Each sweeper carries two safety props for its raised hopper, stowed on top of the rear fenders. Two blocks under each prop hold it there; please design the block.

The prop is a steel channel of 1.2 kg, lying open side down. It is 28.6 mm wide inside, and its inner top is 41 mm above the fender. An 8 mm pull-out pin goes across channel and block at each of two places 210 mm apart, its axis 10.5 mm above the fender. The driver pulls the pins by hand, often with gloves on.

The block is fixed for good to the steel fender, which is painted afterwards. It sees only the prop's weight and shaking, say 60 N, besides dust and wash water. We use 4,800 a year.

With 60 N there is nothing to size for strength. What matters is that the channel drops on easily and the pin finds its hole.

The block is 25.4 mm square S235 bar, sawn 28 mm long and welded to the fender. The sawn length lies across the channel and leaves 0.3 mm a side, so the prop sits without rattling much. The bar's height stays 16 mm below the channel's inner top.

One 8.5 mm hole is drilled along the length, 10.5 mm above the fender and so 2.2 mm below the bar's middle. The half millimetre of play lets a gloved hand push the pin in. It can't make up for badly placed blocks, so both are tacked while pinned to a jig. This is a prop with its back cut away over and beside the blocks, because a whole prop's legs stand on the fender and shut the torch out. With the jig off, each block gets a 20 mm bead in the middle of both sides that face along the channel. The sawn ends stay free of weld, as the channel's legs pass them with only 0.3 mm to spare. Under the hole 6 mm of steel is left above the weld.

The model, in FreeCAD:

```python
"""Prop block. The stowed prop lies over two of these. They are tacked on the fender while pinned to a jig made from a prop, so that the holes agree. The origin is the block's middle, 12.7 above the fender; x runs across the channel."""

import FreeCAD as App
import Part
from FreeCAD import Vector

X = Vector(1, 0, 0)
PROP = (398, 34.925, 44.45, 3.175)
PROP_PIN_HIGH = 34
PROP_BLOCK = (28, 25.4, 8.5)

long, side, hole = PROP_BLOCK
block = Part.makeBox(long, side, side, Vector(-long / 2, -side / 2, -side / 2))
drill = Part.makeCylinder(hole / 2, long + 1, Vector(-long / 2 - 0.5, 0, PROP[2] - PROP_PIN_HIGH - side / 2), X)
block = block.cut(drill)

result = block
Part.show(result)
```
